In a chip conveyor, crossbars between two roller chains carry blades that push chips along a trough. This part is the crossbar.
- Datum: midway between the chains, in the middle of a link, on the pitch line; y forwards, z towards the inside of the loop.
- Each chain offers a lug 19 mm wide, its face at z 9.1, with a 5.2 mm hole at x ±88.8, y 0. M5 screw heads there stand 2.75 mm high.
- Chain pins end at x ±92.5. Rails beside the lugs start at x ±100, and the chains drift 1.5 mm.
- At the tail, fixed washers leave room only up to z 15.6 near the lugs.
- The blade's back lies at y 14.5, between z −13 and 10. Its M5 screws sit at x ±40 and ±78, z −2.
- The floor is at z −14.
- A jam puts up to 1200 N on the blade's edge, even on one corner, in both directions.
- Coolant must not collect in it. 2700 a year.

The lugs are level and the blade upright, so the crossbar is an angle: one leg on the lugs, the other behind the blade. It is laser-cut from 2 mm C45, folded soft, then hardened and tempered to 40 HRC.

The load demands that hardness. 1200 N at the blade's edge, 22 mm from the lugs, twists the angle with 26 N m. On one corner in reverse I estimate 730 N/mm², still to be tested. Mild steel would stay bent; this springs back.

Thicker sheet is hard to fit. At 2 mm the screw heads reach z 13.9 and pass the tail's washers by under 2 mm.

The upright's inner face is at y 12.5, so its 3 mm bend starts right at the lug's edge. The body is 180 mm wide and clears the chain pins by 2.5 mm. Only two ears on the lugs reach out to 190 mm, 3.5 mm from the rails at full drift. A hole in the middle drains coolant.

CAD program (OpenSCAD, mm):

```openscad
// Flight. An angle from chain to chain that carries the blade, tempered to spring back from a jam; coolant drains through its middle hole.

$fn = 96;

SIDES = [-1, 1];
CLEARANCE = [[4, 4.5], [5, 5.5], [6, 6.6], [8, 9]];
CORNER = 2;
WIDTH = 230;
WALL = 3;
SHEET = 2;
HALF = WIDTH / 2;
INSIDE = HALF - WALL;
PIN_LENGTH = 18;
LUG_HEIGHT = 9.1;
LUG_HOLE = 12.7;
SIDE_PLAY = 1.5;  // until the pins' ends run on a wall; lugs, flights and blades then still clear every rail by 1 or more
CHAIN_X = INSIDE - SIDE_PLAY - PIN_LENGTH / 2;
FLIGHT_WIDTH = 180;
FLIGHT_FACE = 14.5;
FLIGHT_HEEL = 10;
FLIGHT_DROP = 10;
FLIGHT_SCREW = 5;
FLIGHT_SPAN = 190;
FLIGHT_EAR = 18;
FLIGHT_BEND = 3;
BLADE_SCREW_Z = -2;
BLADE_SCREWS = [for (side = SIDES, x = [40, 78]) side * x];  // the outer pair holds the blade's corners in reverse
eps = 0.01;

function arc(center, r, from, to, steps = $fn / 4) =
    [for (i = [0:steps]) let (a = from + (to - from) * i / steps) center + r * [cos(a), sin(a)]];

// Section of bent metal, with y to the right and z up.
module section() {
    top = LUG_HEIGHT + SHEET;
    outer = FLIGHT_BEND + SHEET;
    center = [FLIGHT_FACE - outer, top - outer];
    polygon(concat(
        [[-FLIGHT_HEEL, LUG_HEIGHT]],
        arc(center, FLIGHT_BEND, 90, 0),
        [[FLIGHT_FACE - SHEET, -FLIGHT_DROP], [FLIGHT_FACE, -FLIGHT_DROP]],
        arc(center, outer, 0, 90),
        [[-FLIGHT_HEEL, top]]
    ));
}

// Outline from above: the angle's full width, and an ear at each end.
module outline() {
    translate([-FLIGHT_WIDTH / 2, -FLIGHT_HEEL - 1])
        square([FLIGHT_WIDTH, FLIGHT_HEEL + FLIGHT_FACE + 2]);
    offset(r = CORNER)
        square([FLIGHT_SPAN - 2 * CORNER, FLIGHT_EAR - 2 * CORNER], center = true);
}

module screw_hole() {
    translate([0, 0, -eps])
        cylinder(h = SHEET + 2 * eps, d = lookup(FLIGHT_SCREW, CLEARANCE));
}

difference() {
    intersection() {
        rotate([90, 0, 90])
            linear_extrude(FLIGHT_SPAN + 2, center = true)
                section();
        translate([0, 0, -FLIGHT_DROP - 1])
            linear_extrude(FLIGHT_DROP + LUG_HEIGHT + SHEET + 2)
                outline();
    }
    for (i = [-1:1])
        translate([i * (CHAIN_X - LUG_HOLE), 0, LUG_HEIGHT])
            screw_hole();
    for (x = BLADE_SCREWS)
        translate([x, FLIGHT_FACE, BLADE_SCREW_Z])
            rotate([90, 0, 0])
                screw_hole();
}
```
